Between the ankle and the knee of a prosthetic leg runs a 30 mm round tube, which carries a 125 kg wearer and 139 N m of bending when all the weight is on the ball of the foot. It stands on the ankle adapter's shoulder, 112.5 mm above the floor, is bonded over a 55 mm long spigot that will be turned to suit its bore, and ends at 295 mm in a bonded sleeve that the knee clamps. The fitter saws its upper end to the wearer's length; rain gets in, and 400 are needed a year.

Bending governs. A 30 mm tube with a 2 mm wall has a second moment of area of 17,300 mm⁴, so 139 N m gives 139,000 × 15 / 17,300 = 120 MPa. 7075-T6 carries that well below its yield, and the tube weighs about 90 g. Anodising all over keeps the rain off the alloy, except at the upper end, which the fitter's saw leaves bare: he or she coats the cut with the sleeve's glue.

From the shoulder to its end inside the sleeve it is 182.5 mm long. The upper end is plain, because the fitter cuts it.

The lower end needs more care, since a stiff tube that stops abruptly peaks the load at the edge of the glue. There the bore opens from 26 to 29 mm over the last 12 mm, so the wall thins to 0.5 mm and hands its load over gradually.

Drawn tube has the right outside and bore already. It is sawn to length, and only the lower end is faced and bored.

The model, in build123d:

```python
"""Pylon. Its z = 0 is the lower end, on the ankle adapter's shoulder, 112.5 mm above the floor."""

import math
from build123d import *

KNEE_Z = 500
TUBE_STOP = -203
PYLON_D = 30
PYLON_WALL = 2
SLEEVE_Z = (244.5, KNEE_Z + TUBE_STOP)
SLEEVE_LIP = 2
ADAPTER_Z = (89, 111)
STUB_R = 1.5
SCARF_D = 29
SCARF_L = 12


def belt(circles):
    """The face inside a belt laid anticlockwise round circles (x, y, r); r < 0 is a hollow corner, 0 a sharp one."""
    spans, circles = [], [a for a, b in zip(circles, circles[1:] + circles[:1]) if math.dist(a, b) > 1e-6]
    for (ax, ay, ar), (bx, by, br) in zip(circles, circles[1:] + circles[:1]):
        turn = math.atan2(by - ay, bx - ax) - math.acos(max(-1, min(1, (ar - br) / math.hypot(bx - ax, by - ay))))
        out = Vector(math.cos(turn), math.sin(turn))
        spans.append((Vector(ax, ay) + out * ar, Vector(bx, by) + out * br, Vector(-out.Y, out.X)))
    edges = []
    for (start, end, way), (following, _, _) in zip(spans, spans[1:] + spans[:1]):
        if (end - start).length > 1e-5:
            edges.append(Edge.make_line(start, end))
        if (following - end).length > 1e-5:
            edges.append(Edge.make_tangent_arc(end, way, following))
    return Face(Wire(edges))


def outline(corners):
    """The face inside corners (x, y) or (x, y, radius)."""
    if sum(a[0] * b[1] - b[0] * a[1] for a, b in zip(corners, corners[1:] + corners[:1])) < 0:
        corners = corners[::-1]
    circles = []
    for before, here, after in zip(corners[-1:] + corners[:-1], corners, corners[1:] + corners[:1]):
        corner, r = Vector(*here[:2]), here[2] if len(here) > 2 else 0
        a, b = (Vector(*before[:2]) - corner).normalized(), (Vector(*after[:2]) - corner).normalized()
        centre = corner + (a + b) * (r / abs(a.cross(b).Z)) if r else corner
        circles.append((centre.X, centre.Y, math.copysign(r, b.cross(a).Z)))
    return belt(circles)


def turned(profile, mode=Mode.ADD, at=Location()):
    """Revolves a half section of (diameter, z) corners about z."""
    revolve(at * Plane.XZ.location * outline([(d / 2, *rest) for d, *rest in profile]), Axis.Z.located(at), mode=mode)


PYLON_Z, PYLON_BORE = ADAPTER_Z[1] + STUB_R, PYLON_D - 2 * PYLON_WALL
PYLON_L = SLEEVE_Z[1] - SLEEVE_LIP - PYLON_Z
PYLON = [(SCARF_D, 0), (PYLON_D, 0), (PYLON_D, PYLON_L), (PYLON_BORE, PYLON_L), (PYLON_BORE, SCARF_L)]

with BuildPart() as part:
    turned(PYLON)

result = part.part
```
